On each side of a walking toy, a link passes the crank's motion to the rear leg. Distances run outward from the toy's middle plane, in mm.

- Front: a crank pin 6.5 across that circles at a radius of 2.5. The crank's disc ends at 16 and reaches up to 8.9 from the pin's centre.
- Rear: a lever pin 3.6 across at its tip and 3.76 at its root on the lever, between a gearbox wall at 10.3 and the lever's face at 18.4.
- Pin centres are 56 apart.
- Both pins are moulded in acetal and greased.
- A leg carrier runs outside the front end, from 18.4.
- A fixed post, 7.4 across, stands 12 above the crank's axis.
- It pushes and pulls with up to 18 N, 1.65 times a second.
- No clips or screws: the neighbours must keep it on its pins.
- 400,000 a year, two per toy.

Pushing is the hard case for a long thin part. The gap at the crank is 2.4 mm, so the link is a 2 mm plate, 4.6 mm wide. As a plain strip of acetal (2,700 MPa) it would buckle at about 26 N, too close to 18 N.

A rib 1.8 mm high on the inner face raises that to about 100 N. It starts 10 mm from the crank pin, so the crank's disc, which reaches 8.9 mm, passes it.

The front eye is 10.2 mm across. At the top of the crank's circle it clears the fixed post by about 0.7 mm. The rear eye is a long bush that runs inward to 10.6 mm, so the gearbox wall keeps it on the lever's pin and no fastener is needed.

The bores are 6.75 and 3.8 mm, loose enough for cheap moulded joints. The rear one widens to 3.97 mm at the outer face, as the lever's pin thickens toward its root. Acetal on acetal pins squeaks and wears when dry, so both joints need their grease. The flat shape drops out of a simple tool.

CAD program (build123d, mm):

```python
"""Side link. The gearbox wall keeps its long rear eye on the lever's pin, and a rib keeps it from buckling."""

import math
from build123d import *

DRAFT, LEAD_IN = 0.6, 0.3
LINK = 56
CASE_X = 10.3
BEARING_X = 12.8
DISC = 3
PLATE = 2
CRANK_PIN = 6.4
LEVER_PIN = 3.6
RUN = 0.2
DISC_X = BEARING_X + RUN
LINK_X = DISC_X + DISC + RUN


def peg(d, tip, root, draft=DRAFT):
    """A round boss or core pin, d across at its tip, that grows by the draft toward its root."""
    way = Vector(root) - Vector(tip)
    at = Plane(tip, z_dir=way)
    return Solid.make_cone(d / 2, d / 2 + way.length * math.tan(math.radians(draft)), way.length, at) if draft else Solid.make_cylinder(d / 2, way.length, at)


def lead_in(d, mouth, end):
    """The chamfer at the mouth of a hole."""
    return Solid.make_cone(d / 2 + LEAD_IN, d / 2 - LEAD_IN, 2 * LEAD_IN, Plane(mouth, z_dir=Vector(end) - Vector(mouth)))


def socket(d, mouth, end, draft=DRAFT):
    """A cored hole with a lead-in, d across at its end."""
    return peg(d, end, mouth, draft).fuse(lead_in(d + 2 * math.dist(mouth, end) * math.tan(math.radians(draft)), mouth, end))


def block(x, y, z, root=None, draft=DRAFT):
    """A box over three spans. With root ("+Z", "-X", ...) it is a rib or pocket that grows by the draft toward that side."""
    spans = [sorted(span) for span in (x, y, z)]
    if not root:
        return Solid.make_box(*(hi - lo for lo, hi in spans), Plane([lo for lo, _ in spans]))
    k, wires = "XYZ".index(root[1]), []
    grow = (spans[k][1] - spans[k][0]) * math.tan(math.radians(draft))
    for level, by in zip(spans[k][::1 if root[0] == "+" else -1], (0, grow)):
        (a, b), (c, d) = spans[k - 2], spans[k - 1]
        corners = [(level, u, v) for u, v in ((a - by, c - by), (b + by, c - by), (b + by, d + by), (a - by, d + by))]
        wires.append(Wire.make_polygon([[p[(i - k) % 3] for i in range(3)] for p in corners]))
    return Solid.make_loft(wires, ruled=True)


def about(middle, size):
    return middle - size / 2, middle + size / 2


def put(*solids):
    add(list(solids))


def cut(*solids):
    add(list(solids), mode=Mode.SUBTRACT)


with BuildPart() as link:
    with BuildSketch(Plane.XY.offset(LINK_X)) as plan:
        Circle(CRANK_PIN / 2 + 1.9)
        with Locations((LINK / 2, 0)):
            Rectangle(LINK, 4.6)
        with Locations((LINK, 0)):
            Circle(LEVER_PIN / 2 + 1.8)
        fillet(plan.vertices().filter_by(lambda v: abs(v.Y) > 1), 3)
    extrude(amount=PLATE)
    put(peg(LEVER_PIN + 2.8, (LINK, 0, CASE_X + 0.3), (LINK, 0, LINK_X)), block((10, LINK - 2.5), about(0, 1.6), (LINK_X - 1.8, LINK_X), "+Z"))
    cut(socket(CRANK_PIN + 0.15 + RUN, (0, 0, LINK_X), (0, 0, 20), 0), socket(LEVER_PIN + RUN, (LINK, 0, LINK_X + PLATE), (LINK, 0, CASE_X)))

result = link.part
```
